Under each corner of a panel cleaner a guide wheel turns on an upright M8 screw, hung from a steel shelf. A small distance piece is needed between the shelf's underside and the inner ring of the upper bearing, which has an 8 mm bore and is 12.5 mm across. That bearing is flush with the top of the turning hub. Below the shelf there are 39 mm to a rail that the wheel must pass over. The wheel takes 26 mm of this and the screw's head 5 mm, and sag under load may take 2.6 mm more. The screw clamps the stack; side load on the wheel is up to 114 N. Exposed to rain and dust, 800 a year.

The height is shared between two gaps: hub to shelf, and screw head to rail. After wheel and head, 39 - 31 = 8 mm remain. A collar 2 mm long keeps the hub off the shelf and leaves 6 mm over the rail, still 3.4 mm with the expected sag. A longer collar would spend that clearance, and would also put the side load further below the shelf.

The outside diameter is 12 mm. It covers nearly all of the 12.5 mm inner ring but can't touch the seal or the outer ring, which turn. The bore is 8.2 mm, to slip over the screw.

It is turned and parted from bright 303 stainless bar. The steel carries the screw's clamping force without creeping, and needs no coating in the rain.

The part in CadQuery (millimetres):

```python
"""Guide collar."""

import cadquery as cq

SLEEVE_D = 12
SLEEVE_BORE = 8.2
GUIDE_COLLAR_L = 2

outside = SLEEVE_D
bore = SLEEVE_BORE
length = GUIDE_COLLAR_L

result = cq.Workplane("XY").circle(outside / 2).circle(bore / 2).extrude(length)
```
